- Closes the camera bay in the back of a small foam survey aircraft. It is opened by hand after every flight.
- Datum: centreline, front edge of the opening, on the ledge that the hatch rests on.
- Opening: 110 mm wide at the front, 122 mm wide 78 mm further back, corners R3.
- Below the ledge, the camera's pocket is 95 x 59 mm, corners R4, centred 44.5 mm back. The camera's flat back lies 4 mm below the ledge and must not rise.
- Flush in the ledge are four disc magnets, 5 mm across: 44 mm to each side at 7 mm back, and 53.5 mm to each side at 58 mm back.
- The aircraft's skin passes 16 mm above the ledge at the front centre and about 8 mm at the rear centre. It must run on unbroken.
- A finger's room opens behind the rear edge.
- Air at 16 m/s may lift the hatch with 1.4 N.
- Wet grass, dust. 1,500 a year.

The hatch has to be light, continue a curved skin and come off without tools. I mould it in bead foam, solid, with its top on the aircraft's skin. It is about 4 mm thick at the rear corners and 16 mm at the front centre.

The outline stands 0.3 mm inside the opening all round. Under it a plug of 94.4 x 58.4 mm reaches 4 mm down into the camera's pocket. It centres the hatch and meets the camera's back, so the camera can't rise. The plug's sides lean 5°, which lets it find the pocket and leave the mould.

Four seats in the underside, 5.1 mm across and 2 mm deep, take magnets opposite those of the ledge. Each pair has only 0.35 N of air load to hold. A finger behind the rear edge lifts the hatch, so it needs no handle. The mould's fill gun leaves a shallow ring, 26 mm across, on the top.

The model, in FreeCAD:

```python
"""Camera hatch, drawn in its place on the upright aircraft.

The origin is at the aircraft's nose, x runs to the right, y forward, z up. The brief's datum lies at (0, -180, 25)."""

import math
import FreeCAD as App
import Part
from FreeCAD import Vector

HULL = [(-0.4, 5, -8, -4, -6, 2, 2), (-3, 16, -11, 0, -6, 2.1, 2.1), (-10, 31, -14, 7, -6, 2.3, 2.2), (-20, 44, -16, 14, -5, 2.6, 2.4),
        (-42, 59, -17, 25, -4, 3.2, 2.7), (-62, 67, -18, 32, -2, 3.5, 2.8), (-102, 76, -18, 39, 1, 3.8, 3), (-125, 78, -18, 41, 3, 3.8, 3),
        (-150, 75, -19, 41, 4, 3.8, 3), (-180, 73, -19, 41, 4, 3.8, 3), (-205, 74, -19, 39, 4, 3.7, 3), (-240, 81, -19, 35, 4, 3.5, 3),
        (-270, 84, -18.5, 31, 4, 3.3, 3), (-300, 81, -16.5, 26, 4, 3.3, 3), (-330, 75, -14, 21, 3, 3.5, 3), (-362, 62, -11, 13, 2, 3.5, 3)]
GAP = 0.3
TOOL_MARK_W = 1.2
CAMERA_HATCH = [(55, -180), (61, -258)]
HATCH_MARK_D = 26
CAMERA_MARK = (0.5, -226)
CAMERA_LEDGE = 25
CAMERA = (93, 57, 21)
CAMERA_Y = -224.5
CAMERA_PLAY = 1
MAGNET_D, MAGNET_H = 5, 2
CAMERA_MAGNETS = [(53.5, -238), (44, -187)]


def sin(degrees):
    return math.sin(math.radians(degrees))


def cos(degrees):
    return math.cos(math.radians(degrees))


def tan(degrees):
    return math.tan(math.radians(degrees))


def pairs(points):
    return [(side * x, *rest) for x, *rest in points for side in (1, -1)]


def rounded(points, radius, z):
    """A closed outline with rounded corners at one height."""
    corners = [Vector(x, y, z) for x, y in points]
    arcs = []
    for k, corner in enumerate(corners):
        back = (corners[k - 1] - corner).normalize()
        ahead = (corners[(k + 1) % len(corners)] - corner).normalize()
        inward = (back + ahead).normalize()
        half_angle = back.getAngle(ahead) / 2
        reach = radius / math.tan(half_angle)
        middle = corner + inward * (radius / math.sin(half_angle) - radius)
        arcs.append((corner + back * reach, middle, corner + ahead * reach))
    edges = []
    for k, arc in enumerate(arcs):
        edges.append(Part.Arc(*arc).toShape())
        edges.append(Part.makeLine(arc[2], arcs[(k + 1) % len(arcs)][0]))
    return Part.Wire(edges)


def symmetric(half, radius, z):
    return rounded([*[(-x, y) for x, y in half], *half[::-1]], radius, z)


def panel(x0, x1, y0, y1, radius, z):
    return rounded([(x0, y0), (x1, y0), (x1, y1), (x0, y1)], radius, z)


def faired(rows, count, step):
    """Rows at even steps, on curves that pass through the given ones and never overshoot them."""
    knots = [0]
    for a, b in zip(rows, rows[1:]):
        knots.append(knots[-1] + math.dist(step(a), step(b)))
    rates = [[(v - u) / (t - s) for u, v in zip(a, b)] for a, b, s, t in zip(rows, rows[1:], knots, knots[1:])]
    slopes = [rates[0], *([2 * p * q / (p + q) if p * q > 0 else 0 for p, q in zip(a, b)] for a, b in zip(rates, rates[1:])), rates[-1]]
    even = []
    for s in (knots[-1] * k / count for k in range(count + 1)):
        k = min(sum(knot <= s for knot in knots) - 1, len(rows) - 2)
        h = knots[k + 1] - knots[k]
        t = (s - knots[k]) / h
        even.append([(1 + 2 * t) * (1 - t) ** 2 * a + t * (1 - t) ** 2 * h * p + t * t * (3 - 2 * t) * b + t * t * (t - 1) * h * q
                     for a, b, p, q in zip(rows[k], rows[k + 1], slopes[k], slopes[k + 1])])
    return even


def half_section(y, half, belly, back, widest, above, below):
    points = []
    for angle in (-90, -72, -56, -42, -29, -18, -8, 0, 7, 15, 24, 34, 45, 58, 73, 90):
        full, height = (above, back - widest) if angle > 0 else (below, widest - belly)
        reach = (abs(cos(angle)) ** full + abs(sin(angle)) ** full) ** (-1 / full)
        points.append(Vector(half * reach * cos(angle), y, widest + height * reach * sin(angle)))
    return points


def spline(points, start, end):
    """A cubic spline through points one unit of parameter apart, with the given derivatives at its ends."""
    count = len(points)
    ratios, slopes = [0], [start]
    for before, after in zip(points, points[2:]):
        ratios.append(1 / (4 - ratios[-1]))
        slopes.append(((after - before) * 3 - slopes[-1]) * ratios[-1])
    slopes.append(end)
    for k in range(count - 2, 0, -1):
        slopes[k] = slopes[k] - slopes[k + 1] * ratios[k]
    inner = [points[k] * 2 - points[k + 1] + (slopes[k] * 2 + slopes[k + 1]) * (1 / 3) for k in range(1, count - 1)]
    poles = [points[0], points[0] + start * (1 / 3), *inner, points[-1] - end * (1 / 3), points[-1]]
    curve = Part.BSplineCurve()
    curve.buildFromPolesMultsKnots(poles, [4] + [1] * (count - 2) + [4], [float(k) for k in range(count)], False, 3)
    return curve.toShape()


def pod(rows):
    wires = []
    for section in faired(rows, 2 * len(rows) + 3, lambda row: row[:2]):
        row = half_section(*section)
        row = [Vector(0, row[0].y, row[0].z), *row[1:-1], Vector(0, row[-1].y, row[-1].z)]
        side = spline(row, Vector(row[1].x, 0, 0), Vector(-row[-2].x, 0, 0))
        wires.append(Part.Wire([side, side.mirror(Vector(0, 0, 0), Vector(1, 0, 0))]))
    return Part.makeLoft(wires, True, False, False, 8)


def on_skin(skin, x, y):
    """The point of a skin's top at x, y and the normal there."""
    inside = skin.common(Part.makeLine(Vector(x, y, 0), Vector(x, y, 60)))
    point = max((vertex.Point for vertex in inside.Vertexes), key=lambda p: p.z)
    face = min(skin.Faces, key=lambda f: f.distToShape(Part.Vertex(point))[0])
    normal = face.normalAt(*face.Surface.parameter(point))
    return point, normal * math.copysign(1, normal.z)


def tool_mark(skin, x, y, d):
    """The ring that a fill gun of the foam tool leaves."""
    point, normal = on_skin(skin, x, y)
    base = point - normal * 0.7
    return Part.makeCylinder(d / 2, 2.7, base, normal).cut(Part.makeCylinder(d / 2 - TOOL_MARK_W, 2.7, base, normal))


def camera_hatch_plan(gap, z):
    (x0, y0), (x1, y1) = CAMERA_HATCH
    return symmetric([(x0 - gap, y0 - gap), (x1 - gap, y1 + gap)], 3 - gap, z)


def camera_plan(play, z, inset=0):
    play -= inset
    return panel(-CAMERA[0] / 2 - play, CAMERA[0] / 2 + play, CAMERA_Y - CAMERA[1] / 2 - play, CAMERA_Y + CAMERA[1] / 2 + play, 4 - inset, z)


def magnet_seat(at, face):
    return Part.makeCylinder((MAGNET_D + 0.1) / 2, MAGNET_H + 1, Vector(*at, face - 1))


def make_camera_hatch():
    skin = pod(HULL)
    hatch = skin.common(Part.Face(camera_hatch_plan(GAP, CAMERA_LEDGE)).extrude(Vector(0, 0, 60 - CAMERA_LEDGE)))
    # plug that centres the hatch and holds the camera down
    play = CAMERA_PLAY - GAP
    inset = (CAMERA_LEDGE - CAMERA[2]) * tan(5)
    plug = Part.makeLoft([camera_plan(play, CAMERA_LEDGE), camera_plan(play, CAMERA[2], inset)], True, True)
    hatch = hatch.fuse(plug).removeSplitter()
    for at in pairs(CAMERA_MAGNETS):
        hatch = hatch.cut(magnet_seat(at, CAMERA_LEDGE))
    return hatch.cut(tool_mark(skin, *CAMERA_MARK, HATCH_MARK_D)).removeSplitter()


result = make_camera_hatch()
Part.show(result)
```
